The crane's power cable plugs into a connector on the side of our grab's body. The body is round and the connector's flange is flat, so we need a seat between them. One per grab, 30 a year.

From the centre of the opening:

- Body: outside radius 470 mm, axis upright, with a window 60 mm wide and 90 mm high.
- Connector: flange 122 mm wide, 132 mm high and 6 mm thick, with four M6 screws, 16 mm long, at 106 mm across and 114 mm up.
- A protective hood leaves 75 mm to each side and 80 mm above.

The joint under the flange must keep out rain and hosing. Loads are light: the connector weighs 1.3 kg, and the cable is tied off elsewhere.

The seat has to be flat outside, while the body behind it is curved. A flat plate does both jobs. It touches the shell along its middle, and the gap grows to 4.5 mm at the side edges, where the weld fills it.

It is laser cut from S355, 130 × 140 mm, which is 4 mm larger than the flange on every side and still inside the hood. The opening matches the body's 60 × 90 mm window.

The thickness comes from the screws. A 16 mm screw through a 6 mm flange leaves 10 mm for the thread, so a 15 mm plate holds it fully with room beyond the tip.

The M6 holes are drilled and tapped through a jig once the pad is welded on, and the threads and seat are masked when the body is painted.

CAD program (CadQuery, mm):

```python
"""Inlet pad."""

import cadquery as cq

WINDOW_CORNER = 6
INLET_OPENING = (60, 90)
INLET_PAD = (130, 140)
INLET_PAD_T = 15
INLET_SCREWS = (106, 114)

pad = cq.Workplane("XY").rect(*INLET_PAD).extrude(INLET_PAD_T).edges("|Z").fillet(10)
opening = cq.Workplane("XY").rect(*INLET_OPENING).extrude(INLET_PAD_T).edges("|Z").fillet(WINDOW_CORNER)

result = (
    pad.cut(opening)
    .faces(">Z")
    .workplane(origin=(0, 0, INLET_PAD_T))
    .rarray(*INLET_SCREWS, 2, 2)
    .hole(6)  # M6
)
```
